A folding two-blade propeller needs a piece between its two clamp plates, to hold them apart and stop the blades from swinging too far.

Take the propeller's axis as datum. The blades pivot at x +42 and -42. Each root is a disc 44 mm across and 11.8 thick, with a 1 mm thrust washer above and below. Just past the disc, 30 mm from its pivot, the blade is 41 mm wide. The blades must turn freely but with no more than 0.3 mm of end play, and swing at least 90° each way for packing. Four M5 screws at (±11, ±17) clamp plates and piece together. The plates have a 25 mm hole in the middle, through which the 13 mm head of the shaft's screw stands 4 mm into your space; a key must reach it from above.

It works outdoors in spray, at up to 2,200 rpm. Yearly need: 8,000.

Height is the one size that matters. Root and washers make 13.8 mm, so I make the block 14.0, which gives 0.2 mm of end play. A casting doesn't hold that, so it is die-cast in A380 at 15 mm and both ends are faced.

In plan it is 32 x 44 mm with 5 mm corners, which puts 5 mm of metal outside each screw's centre. Its sides stand 4 mm clear of the blade roots in flight. When a blade folds, it swings 107° before its edge, just past the round root, meets a corner, so the block is also the stop.

An eight-sided window goes right through the middle. It clears the shaft screw's head, lets the key in and saves weight, with walls down to about 2 mm beside the screws. Window and screw holes open by 2° from the middle toward both ends, and the outside narrows by 1°, so the two die halves part at mid-height. A powder coat protects it. It goes on before the ends are faced: 0.06 to 0.08 mm of coat on each end would bring the end play to 0.32 mm or more, over the 0.3 allowed. The faced ends stay bare under the plates.

The part in CadQuery (millimetres):

```python
"""Hub block."""

import cadquery as cq

DRAFT = 1.0
CLEAR = {3: 3.4, 4: 4.5, 5: 5.5, 6: 6.6}  # ISO 273 medium
HUB_GAP, HUB_POST, HUB_WALL = 14, 5, 3
HUB_X, HUB_Y = 11, 17


def make_hub_block():
    """Its faced ends keep the clamps apart and set the blades' end play; its corners stop the blades."""
    a, b, half = HUB_X + HUB_POST, HUB_Y + HUB_POST, HUB_GAP / 2
    outline = cq.Sketch().rect(2 * a, 2 * b).vertices().fillet(HUB_POST)
    right = [(2, HUB_WALL - b), (a - HUB_WALL, -7), (a - HUB_WALL, 7), (2, b - HUB_WALL)]
    points = right + [(-x, y) for x, y in reversed(right)]
    window = cq.Sketch().polygon(points + points[:1]).vertices().fillet(2)

    # The upper half, drafted from the parting
    block = cq.Workplane("XY").placeSketch(outline).extrude(half, taper=DRAFT)
    pocket = cq.Workplane("XY").placeSketch(window).extrude(half, taper=-2)
    holes = (
        cq.Workplane("XY")
        .rarray(2 * HUB_X, 2 * HUB_Y, 2, 2)
        .circle(CLEAR[5] / 2)
        .extrude(half, taper=-2)
    )
    return block.cut(pocket).cut(holes).mirror("XY", union=True)


result = make_hub_block()
```
